- Job: carry current from two wire terminals to one plug contact in a surge protector's base.
- Datum: the bar's seat in the housing is z 0; x runs from the unit's middle toward the terminals, y across, in mm.
- Plug contact: flat foot 11 wide at y -6.8, x 2.8 to 15.4, with a 3.1 hole at x 7.3.
- Terminals at x 34.5, y ±8.9. Each has a steel cage, 9 long in x and open 9 wide from z 3.9 to 15.7 when lowered. It pulls the wire up against the bar and needs 8.7 of wire space.
- A copper saddle spans both terminals and carries current between them too. It presses on the bar's top with 1.8 mm thick feet, centred at x 28.65 and 40.35. Each terminal's screw, once tight, ends 0.2 above the bar's top.
- Keep clear: a signalling board at y above 0.8, up to x 13; the end wall at x 42.7; a housing rib at y -1.1 to 0.3, up to z 5.15 under the web; the live bar opposite, which ends at x -2.8 (5.5 of air).
- Loads: 4.5 kN per screw; 125 A from wire to wire; surges of 50 kA, 0.625 MJ/Ω.
- Up to 80 °C; 30,000 a year.

One strip does the whole job, so the surge meets no joint between terminal and plug contact. It is stamped and bent from 2.8 mm CuCr1Zr, which conducts nearly as well as copper but is much stronger, then tinned.

- **Foot:** 11 mm wide like the contact riveted to it, and clear of the signalling board. Even across the rivet hole it has (11 - 3.1) x 2.8 = 22 mm². One surge warms that by 0.625e6 x 2.2e-8 / ((22e-6)² x 3.45e6) = 8 K.
- **Web:** it lifts the strip to leave 8.7 mm for the wire, and widens to 26.2 mm to join both terminals.
- **Tongues:** 8.4 mm wide, with 0.3 mm a side inside the cage. Current leaves both ways, 125 / (2 x 23.5) = 2.7 A/mm².

The weak point is tongue bending: 4,500 / 2 x 3.6 = 8,100 Nmm over 11 mm³ is 740 MPa. CuCr1Zr yields near 400 MPa, and even yielded right through, the tongue carries only about 1.5 x 11 x 400 = 6,600 Nmm. So it bows up until the screw's tip, 0.2 mm above it, backs it. The tongue will take a set, which a torque test must clear.

CAD program (CadQuery, mm):

```python
"""Neutral bar. Its seat, z 0 in the brief, lies at z 9.1 here."""

import cadquery as cq

SIDES = (-1, 1)
WALL = 1.2
RAIL_H = 7.5
MODULE = 17.8
END_X = 45
FLOOR_Z = RAIL_H + WALL
TERMINAL_X = 34.5
WIRE_Z = 13
OPENING = 8.7
CAGE_L = 9
BAR_T = 2.8
BAR_R = 2.3
TONGUE_W = 8.4
WEB_X = 24.8
BRIDGE_Z = 14.4
BAR_Z, BAR_TOP = FLOOR_Z + 0.4, WIRE_Z + OPENING + BAR_T
BRIDGE_X = TERMINAL_X - CAGE_L / 2 - 0.45
SADDLE_T = 1.8
SADDLE_X = TERMINAL_X - BRIDGE_X + SADDLE_T
TONGUE_X = TERMINAL_X + SADDLE_X
BLADE_Y = -6.8
BLADE_W = 11
FOOT_X = 2.8
RIVET_X = 7.3
RIVET_HOLE = 3.1


def box(x, y, z):
    """A box between limits."""
    spans = (x, y, z)
    size = [abs(end - start) for start, end in spans]
    center = tuple(sum(span) / 2 for span in spans)
    return cq.Workplane("XY").box(*size).translate(center)


def both(half):
    return -half, half


def bend(x, z):
    return cq.selectors.NearestToPointSelector((x, 0, z))


web_back, web_front = WEB_X - BAR_T / 2, WEB_X + BAR_T / 2

bar = (
    cq.Workplane("XZ")
    .polyline([
        (FOOT_X, BAR_Z),
        (web_front, BAR_Z),
        (web_front, BAR_TOP - BAR_T),
        (TONGUE_X, BAR_TOP - BAR_T),
        (TONGUE_X, BAR_TOP),
        (web_back, BAR_TOP),
        (web_back, BAR_Z + BAR_T),
        (FOOT_X, BAR_Z + BAR_T),
    ])
    .close()
    .extrude((MODULE + TONGUE_W) / 2, both=True)
)

# inside, then outside of the two bends
bar = bar.edges("|Y").edges(bend(web_back, BAR_Z + BAR_T) + bend(web_front, BAR_TOP - BAR_T)).fillet(BAR_R)
bar = bar.edges("|Y").edges(bend(web_front, BAR_Z) + bend(web_back, BAR_TOP)).fillet(BAR_R + BAR_T)

bar = bar.cut(box((BRIDGE_X, END_X), both((MODULE - TONGUE_W) / 2), (0, BAR_TOP)))
for s in SIDES:
    bar = bar.cut(box((0, END_X), (BLADE_Y + s * BLADE_W / 2, s * MODULE), (0, BRIDGE_Z)))

rivet_hole = cq.Workplane("XY", origin=(RIVET_X, BLADE_Y, 0)).circle(RIVET_HOLE / 2).extrude(BAR_TOP)
bar = bar.cut(rivet_hole)

result = bar
```
